Design the lower half of a quadcopter's folding arm, which is also its landing leg. Datum: rotor axis, seam z = 0, x outward; mm.

- Upper half: pod 37 across, beam 16 wide, lip 0.63 deep and 0.48 inside the outline. Its screw bosses end at z 4 at (-21.5, ±8), above a 1 mm holder plate, and at z 0 at (-40, 0). Pivot hub 7.8 across at x -58.
- Gear 32.9 across in the pod; its shaft's head, 4.6 across, ends at z -3.5 and must not drop when the propeller is off.
- A spring finger in the body bears on the arm round the pivot, 144° from x. Its nose has a 0.7 land with flanks of 64° and 40°, and lies at radius 9.45 when free. Hold the arm open and after a 120° fold, to either hand.
- The arm swings in a slot of the body's stub, which reaches down to z -4.3; the slot's ends stop the beam's flanks, open and folded. The body's seat under the hub lies at z -4.2.
- Floor at z -27; the aircraft weighs 2.5 N.
- Motor at x -18 needs air.
- A clip-on guard needs a hold at the pod's tip.
- 400,000 a year.

The finger needs a track that turns with the arm, so the cover ends in a round cam of 10.5 mm radius about the pivot. Four notches, 0.9 mm deep, lie at 144° and 264° to each side; two serve a left-hand fold and two a right-hand one, so a single mould makes all four covers. The price is a third catch: on its way a finger also drops into a notch of the other hand, 72° from open, and the arm must be pushed on from there. A cover for each hand, with its own two notches, would be free of it but needs a second mould. The cam's wall is 1.8 mm, twice the usual 0.9 mm, and keeps 0.9 mm behind each notch.

A hollow foot tapers to the floor at z -27, with four ribs spreading its load into the pod. Inside it a pip ends 0.3 mm under the shaft's head and catches the shaft when the propeller is off. Three slots under the motor let air through, and a lug at the pod's tip holds a guard.

Two screw wells rise to z 3 and clamp the holder's plate against the upper half. The part is ABS, moulded, with everything open up or down.

The part in FreeCAD (millimetres):

```python
"""Arm cover."""

import math
import FreeCAD as App
import Part
from FreeCAD import Vector


def both_flanks(half):
    """An outline that is symmetric about X, from its half at -y."""
    return [*half, *((x, -y, *rest) for x, y, *rest in reversed(half) if y)]


def oblong(x0, x1, y0, y1, radius=0):
    return [(x0, y0, radius), (x1, y0, radius), (x1, y1, radius), (x0, y1, radius)]


SEAM = 27                               # above the floor
WALL = 0.9
LIP_PLAY, LIP_SHARE = 0.06, 0.7         # between the lip of one half shell and the rebate of the other; the lip's height in walls
DRAFT = 0.6
SLOPE = math.tan(math.radians(DRAFT))
ARM_ANGLE = 36
ELBOW, FOLD = -58, 120
ARM_HALF = 8
ARM_BOTTOM_Z = -4
ARM_LEAN = 0.025                        # draft of the flanks, which bear on the ends of the stub's slot
HUB_D = 7.8
CAM_R, NOTCH_DEPTH, FINGER_ANGLE = 10.5, 0.9, 180 - ARM_ANGLE      # detent of 0.3 N m: 5 N at the pod, twenty times a rotor's torque
NOSE_LAND, OPEN_FLANK, FOLDED_FLANK = 0.7, 64, 40      # the finger's nose: its steep flank keeps the arm open, the other keeps it folded
POD_R = 18.5
POD_BOTTOM_Z = -10
POD_TAPER = math.radians(13)            # of its straight flanks
pod_flank = lambda x: x * -math.tan(POD_TAPER) - POD_R / math.cos(POD_TAPER)
POD = both_flanks([(-28.5, -8.6, 1), (-25.5, pod_flank(-25.5), 2), (POD_R, pod_flank(POD_R), POD_R)])
POD_BOTTOM = [(0, 0), (0.4, -8.5), (1.7, POD_BOTTOM_Z)]
LUG_X = POD_R + 0.8
FOOT_X, FOOT = 0, [(6.5, -7), (5.6, -12), (3.4, 1 - SEAM), (2.6, -SEAM)]
POD_SCREWS, BEAM_SCREW = [(-21.5, 8), (-21.5, -8)], (-40, 0)
MODULE = 0.4
PINION_TEETH = 9
GEAR_TEETH = 81
MOTOR_X = -MODULE * (PINION_TEETH + GEAR_TEETH) / 2
GEAR_HUB_Z = (-2.5, 2)
SHAFT_HEAD_H = 1
HOLDER_Z = 3
PIP_D, PIP_GAP = 2.4, 0.3               # the pip under the shaft's head, which keeps it up while the propeller is off
SMALL = 1.7


def shifted(a, b, c, by):
    """Corner b of the run a, b, c, with both its sides moved to the left."""
    u = Vector(b[0] - a[0], b[1] - a[1], 0).normalize()
    v = Vector(c[0] - b[0], c[1] - b[1], 0).normalize()
    return Vector(b[0], b[1], 0) + Vector(-u.y - v.y, u.x + v.x, 0) * (by / (1 + u.dot(v))), u, v


def outline(corners, z=0.0, inset=0.0):
    """The wire of an outline at height z, drawn in by inset."""
    runs = []
    for a, b, c in zip(corners[-1:] + corners[:-1], corners, corners[1:] + corners[:1]):
        corner, u, v = shifted(a, b, c, inset)
        corner = corner + Vector(0, 0, z)
        if len(b) < 3 or not b[2]:
            runs.append([corner])
            continue
        turn = math.atan2(u.cross(v).z, u.dot(v))
        radius, half = max(b[2] - inset * math.copysign(1, turn), 0.3), abs(turn) / 2
        reach = radius * math.tan(half)
        middle = corner + (v - u).normalize() * (radius * (1 / math.cos(half) - 1))
        runs.append([corner - u * reach, middle, corner + v * reach])
    edges = []
    for run, following in zip(runs, runs[1:] + runs[:1]):
        if len(run) == 3:
            edges.append(Part.Arc(*run).toShape())
        if (run[-1] - following[0]).Length > 1e-6:
            edges.append(Part.LineSegment(run[-1], following[0]).toShape())
    return Part.Wire(edges)


def inner(profile, wall):
    """A profile moved inward by wall; it then starts a little before the rim, so that it opens the shell there."""
    if not wall:
        return profile
    way = math.copysign(1, profile[-1][1] - profile[0][1])
    run = [(i, way * z) for i, z in profile]
    run.append((run[-1][0] + 10, run[-1][1]))
    lean, past = (run[1][0] - run[0][0]) / (run[1][1] - run[0][1]), abs(wall)
    moved = [shifted(a, b, c, -wall)[0] for a, b, c in zip(run, run[1:], run[2:])]
    return [(run[0][0] + wall * math.hypot(1, lean) - past * lean, way * (run[0][1] - past)), *((p.x, way * p.y) for p in moved)]


def tub(corners, profile, wall=0.0):
    """An outline lofted along a profile; with wall, the room inside it (less than 0: its skin outside)."""
    return Part.makeLoft([outline(corners, z, inset) for inset, z in inner(profile, wall)], True, True)


def rib(corners, root, tip):
    """A drafted block that has its outline at the tip and grows toward the root."""
    return tub(corners, [(-SLOPE * abs(tip - root), root), (0, tip)])


def seam_lip(corners, wall, way, play=0.0):
    """All inside the middle of a wall, from the seam on: left by the room, it is the lip of one half shell; with play, it cuts the other's rebate."""
    inset = (wall + LIP_PLAY) / 2 - play
    return tub(corners, [(inset, -0.2 * way), (inset + 0.03, way * (LIP_SHARE * wall + 2 * play))])


def prism(corners, z0, z1):
    return Part.Face(outline(corners, z0)).extrude(Vector(0, 0, z1 - z0))


def turned(profile, at=(0, 0), wall=0.0):
    """A profile of (radius, z) revolved about the upright at a spot; with wall, the room inside it."""
    run = [(-i, z) for i, z in inner([(-r, z) for r, z in profile], wall)]
    points = [Vector(r, 0, z) for r, z in [(0, run[0][1]), *run, (0, run[-1][1])]]
    section = Part.Face(Part.makePolygon(points + points[:1]))
    return section.revolve(Vector(0, 0, 0), Vector(0, 0, 1), 360).translated(Vector(at[0], at[1], 0))


def boss(at, d, root, tip):
    """A drafted post or core pin, d across at its tip."""
    return turned([(d / 2 + SLOPE * abs(tip - root), root), (d / 2, tip)], at)


def well(at, screw, mouth, seat, through):
    """The counterbore for a screw's head, and the clearance hole beyond its seat."""
    r = screw * 0.95 + 0.2
    return turned([(r + SLOPE * abs(seat - mouth), mouth), (r, seat), (screw / 2 + 0.1 + SLOPE * abs(through - seat), seat), (screw / 2 + 0.1, through)], at)


def well_d(screw, wall=WALL):
    return screw * 1.9 + 0.4 + 2 * wall


def detent_nose(tip, base, land):
    """The four corners of a finger's nose or a cam's notch, the steep flank first."""
    run = lambda flank: land / 2 + (base - tip) / math.tan(math.radians(flank))
    return [(base, run(OPEN_FLANK)), (tip, land / 2), (tip, -land / 2), (base, -run(FOLDED_FLANK))]


def beam(z, wall=0.0):
    way = math.copysign(1, z)
    return tub(oblong(ELBOW + (5.5 if way > 0 else 0) - 2 * wall, -20, -ARM_HALF, ARM_HALF), [(0, 0), (ARM_LEAN * (abs(z) - 1), z - way), (1, z)], wall)


def arm_lips(play=0.0):
    """The arm top's lip round the pod and along the beam; with play, the cover's rebate."""
    return [seam_lip(POD, WALL, -1, play), seam_lip(oblong(ELBOW + CAM_R + 3 - 5 * play, -20, -ARM_HALF, ARM_HALF), WALL, -1, play)]


def arm_cover_body(wall=0.0):
    cam = [(CAM_R, 0), (CAM_R - 0.05, ARM_BOTTOM_Z)]
    pod = tub(POD, POD_BOTTOM, wall)
    return pod.multiFuse([beam(ARM_BOTTOM_Z, wall), turned(FOOT, (FOOT_X, 0), wall), turned(cam, (ELBOW, 0), wall * 2)]).removeSplitter()


def arm_cover_holes():
    return [*(well(at, SMALL, POD_BOTTOM_Z - 1, HOLDER_Z - 1, HOLDER_Z + 1) for at in POD_SCREWS), well(BEAM_SCREW, SMALL, ARM_BOTTOM_Z - 1, -1.2, 1)]


cover = arm_cover_body().fuse(rib(oblong(POD_R - 1, LUG_X, -1.8, 1.8), 0, -5))      # with the lug for a guard
cover = cover.cut([arm_cover_body(WALL), *arm_lips(LIP_PLAY)])
cover = cover.fuse(boss((0, 0), PIP_D, WALL / 2 - SEAM, GEAR_HUB_Z[0] - SHAFT_HEAD_H - PIP_GAP))
cover = cover.multiFuse([boss(at, well_d(SMALL), POD_BOTTOM_Z + WALL / 2, HOLDER_Z) for at in POD_SCREWS] + [boss(BEAM_SCREW, well_d(SMALL), ARM_BOTTOM_Z + WALL / 2, 0)])

# Ribs that carry the foot, and vents under the motor
floor = POD_BOTTOM_Z + WALL / 2
room = arm_cover_body(WALL / 2)
foot_rib = rib(oblong(5.4, POD_R + 3, -0.5, 0.5), floor + 0.1, POD_BOTTOM_Z / 2)
cover = cover.multiFuse([foot_rib.rotated(Vector(0, 0, 0), Vector(0, 0, 1), 45 + 90 * k).common(room) for k in range(4)]).removeSplitter()
cover = cover.cut([prism(oblong(MOTOR_X - 5.5, MOTOR_X + 5.5, 3 * k - 0.75, 3 * k + 0.75, 0.6), POD_BOTTOM_Z - 1, POD_BOTTOM_Z + 2) for k in (-1, 0, 1)])

# The cam's notches: open and folded, for either hand
notch = detent_nose(CAM_R - NOTCH_DEPTH, CAM_R + 0.3, NOSE_LAND + 0.1)
notches = []
for side in (1, -1):
    for angle in (FINGER_ANGLE, FINGER_ANGLE + FOLD):
        cutter = tub([(x, side * y) for x, y in notch][::side], [(0.01, 0.5), (-0.04, ARM_BOTTOM_Z - 0.5)])
        notches.append(cutter.rotated(Vector(0, 0, 0), Vector(0, 0, 1), side * angle).translated(Vector(ELBOW, 0, 0)))
socket = turned([(HUB_D / 2 + 0.1, ARM_BOTTOM_Z - 1), (HUB_D / 2 + 0.1, ARM_BOTTOM_Z + 1.2), (HUB_D / 2 + 0.6, ARM_BOTTOM_Z + 1.9)], (ELBOW, 0))
cover = cover.cut([*arm_cover_holes(), *notches, socket])

result = cover.removeSplitter()
Part.show(result)
```
